The cab and the cargo body of a wooden model are joined by a short hollow neck, 5 mm long. Two of these parts, face to face, fill it. The datum is the centreline, at the height of the lower tenons.

1. Four tenons from the cab pass through: at 17.5 mm left and right, at heights 0 and 40 mm. Each is 2.5 mm thick and 7.9 mm high.
2. The cab's floor and roof reach over the neck, at heights -8 and 50 mm. Its sides slope from 30.5 mm off the centreline there to 44 mm at height 21. Stay inside.
3. Two lamps stick out of the cab's wall at 11 mm left and right, height 30 mm, each 3.8 mm across. Their leads go on into the body.
4. The tenons carry the cab; this part is glued and only spaces the walls.
5. 20,000 a year.

Two equal plates of 2.5 mm plywood make up the 5 mm neck, so it needs no special thickness. They are laser-cut.

The outline is eight-sided and follows the room: 76 wide at the middle, 52 at top and bottom, and 55 high. It stays 1.5 clear of the cab's floor and roof, so the tenons alone set its height.

Four slots, 2.6 x 8, slide over the tenons and place the plate without measuring. One large window takes up the middle. It clears both lamps and lets their leads through anywhere, which four small holes would not.

The narrowest wood, between the window and an upper slot, is 2.0 wide. That is enough, because the plate is pressed between two walls and carries no bending.

The model, in CadQuery:

```python
"""Neck collar. y is the height above the ground that the model stands on: the datum, at the lower tenons, is at y = 68."""

import cadquery as cq

T = 2.5  # the kit's plywood, sanded to within 0.1 and printed before it is cut
GLUE_GAP = 0.1
SLOT = T + GLUE_GAP  # across the sheet a slot takes the thickest plywood, and leaves room for the buyer's glue
WALL_TAB = 8
SPINE_X = 17.5
SPINE_TENONS = (68, 108)


def mirrored(points):
    """A whole outline from its right half."""
    return [*points, *((-x, y) for x, y in reversed(points) if x)]


def pair(x, y):
    return [(x, y), (-x, y)]


outline = mirrored([(26, 61.5), (38, 82), (38, 96), (26, 116.5)])
window = mirrored([(18, 76), (27, 89), (18, 100), (8, 108)])
spine_slots = [place for z in SPINE_TENONS for place in pair(SPINE_X, z)]

result = (
    cq.Workplane("XY")
    .polyline(outline).close()
    .polyline(window).close()
    .pushPoints(spine_slots).rect(SLOT, WALL_TAB)
    .extrude(T)
)
```
